- Brings a door knob back to centre from a 65 degree turn either way.
- Datum: knob axis and outside door face; + is out of the door.
- It surrounds a turning sleeve of 22.4 mm diameter.
- Axial room: from a plate at -3.8 mm to a ring at +4.3 mm.
- Two fixed posts, 6 mm in diameter, 21 mm either side of the axis, hold it against turning.
- Two ears turn with the knob, 14.9 to 17.4 mm from the axis, their upper edges 2.85 mm above the centre line.
- Nothing may reach beyond 24.6 mm from the axis.
- Torque: at least 0.08 N m at rest, at most 0.35 N m at full turn.
- 200,000 openings; damp air.
- 200,000 pieces a year.

Both directions must wind the same spring, so I use a torsion coil with both legs resting on top of the posts. Whichever ear rises lifts its leg and tightens the coil.

The wire is 1.4 mm spring steel, blackened, in about 3.5 turns at 25.8 mm mean diameter. The rate is 206,000 x 1.4^4 / (10.8 x 25.8 x 3.5), about 0.8 N m per turn. It is coiled 55 degrees short of its fitted angle, which, with the coil centred on the sleeve, gives 0.12 N m at rest and 0.27 N m at full turn. Bending stress there is about 1,000 MPa.

Winding shrinks the bore from 24.4 to about 23.1 mm, so the coil never grips the sleeve. It does rub: the posts push both legs up, and the coil rises 1 mm until its underside bears on the sleeve. That slackens the legs by 5.5 degrees in all, to 0.112 N m at rest. The coil then presses on the sleeve with about 12 N, and at a friction coefficient of 0.15 it drags on it with 0.020 N m. The same drag loads the coil harder at the ear's end, which gives about half of it back, so the knob is left with 0.112 - 0.010 = 0.102 N m. That meets the 0.08 N m needed, even if the spring is coiled 10 degrees slack. Coiled only 45 degrees short, it would leave 0.081 N m, and one degree of slack would then fall short. At full turn friction raises the torque to 0.29 N m, inside the 0.35 N m allowed, and the stress to about 1,080 MPa. The model draws the spring at its fitted angle, not as coiled. The coil takes up 7.2 mm of the 8.1 mm of axial room. The legs end 23.2 mm out, past the posts' centres and inside the limit.

CAD program (CadQuery, mm):

```python
"""Return spring, drawn at its fitted angle; it is coiled 55 degrees short of it."""

from math import asin, cos, degrees, radians, sin
import cadquery as cq

POST_R = 3
WIRE = 1.4
COIL_R = 12.9
COILS = 3.5
COIL_PITCH = 1.65
LEG_BEND, LEG_L, LEG_Z = 2.8, 7.5, 3.2  # its legs
LEG_ANGLE = degrees(asin((POST_R + WIRE / 2 - LEG_BEND) / (COIL_R + LEG_BEND)))
COIL_H = COIL_PITCH * (COILS + LEG_ANGLE / 180)


def polar(r, angle, x=0, y=0):
    return x + r * cos(radians(angle)), y + r * sin(radians(angle))


turn = cq.Location((0, 0, 0), (0, 0, 1), 180 - LEG_ANGLE)
helix = cq.Wire.makeHelix(COIL_PITCH, COIL_H, COIL_R, center=cq.Vector(0, 0, LEG_Z - COIL_H)).Edges()[0]
coil = helix.moved(turn)
params = [helix.paramAt(k / 14) for k in range(15)]
pieces = [helix.trim(u0, u1) for u0, u1 in zip(params, params[1:])]
edges = cq.Wire.assembleEdges(pieces).clean().moved(turn).Edges()

for end, side in ((0, -1), (1, 1)):
    start = coil.positionAt(end)
    knee = cq.Vector(side * polar(COIL_R + LEG_BEND, LEG_ANGLE)[0], POST_R + WIRE / 2, start.z + side * 0.05)
    bend = cq.Edge.makeTangentArc(start, coil.tangentAt(end) * side, knee)
    edges += [bend, cq.Edge.makeLine(knee, knee + bend.tangentAt(1) * LEG_L)]
path = cq.Wire.assembleEdges(edges)

result = (
    cq.Workplane(cq.Plane(origin=path.positionAt(0), normal=path.tangentAt(0)))
    .circle(WIRE / 2)
    .sweep(path, transition="transformed")
)
```
